- The long member of a drone's landing leg, between hinge fitting and skid fitting.
- Datum: the upper fitting's shoulder. The lower shoulder is 375 mm away.
- Each fitting has a round plug, 16.8 mm across and 30 mm long, with M3 threads 8 and 22 mm from its shoulder. All four face the same way, along the skid.
- The leg leans 22° outward, square to the skid. In a 3 g landing the ground pushes straight up with 150 N, on a line 14 mm beyond the lower shoulder.
- A foam sleeve, bought to suit, covers part of the outside.
- Weight counts, as a small servo lifts the leg.
- Stones, dust, −10 to 40 °C.
- 400 a year.

Bending decides this piece. Where the upper plug ends, the ground force acts 359 mm x sin 22° = 134 mm to the side, so the moment is 20 N m.

A 20 mm tube with a 1.5 mm wall slips over the plugs with 0.2 mm of play and has a section modulus of 375 mm³. The stress is 54 MPa, plus about 2 MPa of compression. A 1 mm wall on the same outside would take it to 75 MPa, too near what phenolic laminate bears for a part that meets stones. The landing case still needs a test.

Stock tube is sawn to 375 mm and drilled in a jig. The four 3.2 mm holes go through one wall only. They face along the skid, so they lie on the neutral axis of the bending and take little from its strength.

The model, in OpenSCAD:

```openscad
// Leg tube.

$fn = 96;

LEG_D = 20;
LEG_WALL = 1.5;
LEG_L = 375;
SPIGOT_SCREWS = [8, 22];
SCREW_HOLE_D = 3.2;
eps = 0.01;

module make_tube(d, wall, length) {
    difference() {
        cylinder(d = d, h = length);
        translate([0, 0, -eps])
            cylinder(d = d - 2 * wall, h = length + 2 * eps);
    }
}

LEG_TUBE_HOLES = [each SPIGOT_SCREWS, for (s = SPIGOT_SCREWS) LEG_L - s];

difference() {
    make_tube(LEG_D, LEG_WALL, LEG_L);

    // Screw holes through the +x wall only
    for (z = LEG_TUBE_HOLES)
        translate([0, 0, z])
            rotate([0, 90, 0])
                cylinder(d = SCREW_HOLE_D, h = LEG_D / 2 + eps);
}
```
